- Dark face panel behind the window of a toy-sized robot's helmet. It hides the electronics and lets two blue lamps show as eyes.
- Datum: centre of the torso's top plate, 3.5 ahead of the neck's own centre; heights above the torso's top, in mm.
- Window: from height 18.3 to 30.5 in front, rising to 37 at the sides, and ending 5.7 ahead of centre.
- The helmet's inner face is flat in front, 24.5 ahead of centre at eye height. It then slants back on both sides and curves into flanks about 22 from the middle.
- Lamps: 3 across, 6 to each side, at height 27.5, with tips 22.6 ahead of centre.
- It is bonded to the helmet from inside, and must survive the robot's falls.
- 1,000 a year.

Between the helmet's inner face and the lamps there are 1.9 mm. I make the visor 1.2 mm thick, which leaves 0.7 mm before the lamp tips. Polycarbonate stands knocks at that thickness.

The outer face follows the inside of the helmet, draft included, so it lies flat for bonding. It laps over the window by 1 to 2 mm along the window's upper edge at the sides and by about 2 mm or more elsewhere; that rim takes the adhesive.

A panel dark enough to hide a circuit board would also dim the lamps. I therefore leave two open slits, 6 x 2 mm, centred 6.8 mm to each side at lamp height.

The mould opens fore and aft, which forms the slits without slides. The sides end 3.5 mm ahead of centre, where they still splay by more than 10 degrees and come off the core easily.

The model, in CadQuery:

```python
"""Visor. Lies against the inside of the helmet, behind its window."""

from math import cos, radians, tan
import cadquery as cq

WALL = 2
DRAFT = 1
HEAD_X, HEAD_REAR, BROW, CHIN, NOSE_X, CHEEK_ANGLE, CHEEK_R = 24, 38, -28.2, -26.9, 8.5, 53, 25
HEAD_RIM = 5.5
VISOR_LOW = 18.3
VISOR_T = 1.2
EYE_Z = 27.5
SLIT_X, SLIT_W, SLIT_H = 6.8, 6, 2  # the eyes shine through open slits of the dark visor


def both_sides(half):
    """The corners of an outline's +x half, and back along their mirror image."""
    return half + [(-x, y) for x, y in half[::-1]]


def head_plan(inset, z):
    """The helmet's outline from above, drawn in by inset."""
    slope, x = tan(radians(CHEEK_ANGLE)), HEAD_X - inset
    cheek_y = lambda at: CHIN + (at - NOSE_X) * slope + inset / cos(radians(CHEEK_ANGLE))
    front, rear = CHIN + inset, HEAD_REAR - inset
    nose = NOSE_X + (front - cheek_y(NOSE_X)) / slope
    corners = both_sides([(nose, front), (x, cheek_y(x)), (x, rear)])
    wire = cq.Wire.makePolygon([cq.Vector(px, py, z) for px, py in corners], close=True)
    cheeks = [v for v in wire.Vertices() if front + 1 < v.Y < rear - 1]
    return wire.fillet2D(CHEEK_R - inset, cheeks)


VISOR_BOTTOM, VISOR_TOP, VISOR_END = VISOR_LOW - 3, 39, -3.5


def visor_face(wall, z):
    return head_plan(wall + (z - HEAD_RIM) * tan(radians(DRAFT)), z)


def visor_body(wall):
    return cq.Workplane(obj=cq.Solid.makeLoft([visor_face(wall, z) for z in (VISOR_BOTTOM, VISOR_TOP)], True))


side = (
    cq.Workplane("YZ")
    .polyline([
        (BROW, VISOR_BOTTOM + 1),
        (VISOR_END, VISOR_BOTTOM + 0.5),
        (VISOR_END, VISOR_TOP - 0.5),
        (BROW, VISOR_TOP - 1),
    ])
    .close()
    .extrude(HEAD_X, both=True)
)
slits = (
    cq.Workplane("XZ")
    .pushPoints([(-SLIT_X, EYE_Z), (SLIT_X, EYE_Z)])
    .slot2D(SLIT_W, SLIT_H)
    .extrude(-BROW)
)
visor = visor_body(WALL).cut(visor_body(WALL + VISOR_T)).intersect(side).cut(slits)

result = visor
```
